Hotel guests take their orders out of this compartment, the larger one in a delivery robot. It must accept a box 280 mm wide, 360 deep and 240 high, carry 15 kg, wipe clean, and let no spilt drink through to the electronics underneath. At the front its edge presses on a foam seal behind a mouth 320 mm wide and 305 high, whose lower edge is a lip 10 mm above the compartment's floor. A steel shelf supports it 3 mm below that floor, and the next plate is 322 mm above the shelf. From 25 mm behind the seal, side frames stand 326 mm apart. A rear brace lies 423 mm behind the seal, with 3.6 mm holes at 120 mm either side of the middle, 150 mm above the floor. 1,500 a year.

A leak-proof compartment is best made as one tub without a single hole, and ABS moulding gives that with smooth, rounded corners. The inside is 320 × 315 mm at the mouth and about 409 mm deep, with 3 mm walls. The shelf carries the goods, so the walls need no ribs.

A deep tub needs draft to leave its core: 1° on each side here. Drafted evenly, the floor would slope, so the mould's pull is tilted by the same 1°. The floor comes out level and the roof takes the slope instead.

The fixing screws must not pierce the back wall. Two bosses stand behind it and reach the brace; their pilot holes are 8.2 mm deep and end before the wall. The moulding's sprue is also on the back, cut off level with the bosses, so no gate mark shows inside.

The model, in CadQuery:

```python
"""Upper liner."""

from math import radians, tan
import cadquery as cq

WALL = 3
PILOT = 2.4
SQUEEZE = 0.3  # of foam pads and gaskets
CORE_DRAFT = 0.55
FASCIA_Y = -195
MOUTH_W, MOUTH_R, MOUTH_H = 320, 15, 315  # inside height
MOUTH_GASKET_T = 3
LINER_DEPTH, LINER_WALL, LINER_DRAFT = 412, 3, 1
LINER_SPRUE_Z = 150  # the middle of the back wall, from the floor
LINER_BOSSES = [(x, LINER_SPRUE_Z) for x in (-120, 120)]
FRAME_FRONT = FASCIA_Y + WALL
FRAME_BACK = 233


def liner_form(high, grow):
    """The room of a compartment, its floor level at z = 0 and its mouth at y = 0: the mould's pull leans by the draft."""
    more = grow + 10 * tan(radians(LINER_DRAFT))
    mouth = cq.Sketch().rect(high + 2 * more, MOUTH_W + 2 * more).vertices().fillet(MOUTH_R + more)
    return (
        cq.Workplane("ZX", origin=(0, -10, high / 2))
        .placeSketch(mouth)
        .extrude(LINER_DEPTH + 7 + grow, taper=LINER_DRAFT)
        .faces(">Y")
        .edges()
        .fillet(6 + grow)
        .rotate((0, 0, 0), (1, 0, 0), -LINER_DRAFT)
    )


LINER_Y = FRAME_FRONT + (1 - SQUEEZE) * MOUTH_GASKET_T

root, seat = LINER_DEPTH + 1, FRAME_BACK - LINER_Y

# Bosses and sprue, narrowing toward the back
studs = (
    cq.Workplane("ZX", origin=(0, root, 0))
    .pushPoints([(z, x) for x, z in LINER_BOSSES])
    .circle(7 / 2)
    .moveTo(LINER_SPRUE_Z, 0)
    .circle(5.6 / 2)
    .extrude(seat - root, taper=LINER_DRAFT + 1)
)

# Screw pilots, narrowing toward the front
pilots = (
    cq.Workplane("XZ", origin=(0, seat, 0))
    .pushPoints(LINER_BOSSES)
    .circle((PILOT + 0.1) / 2)
    .extrude(8.2, taper=LINER_DRAFT + CORE_DRAFT)
)

# Everything ahead of the mouth is trimmed off
front = cq.Workplane("XZ").rect(1000, 1000).extrude(20)

tub = (
    liner_form(MOUTH_H, LINER_WALL)
    .cut(liner_form(MOUTH_H, 0))
    .cut(front)
    .union(studs)
    .cut(pilots)
)

result = tub
```
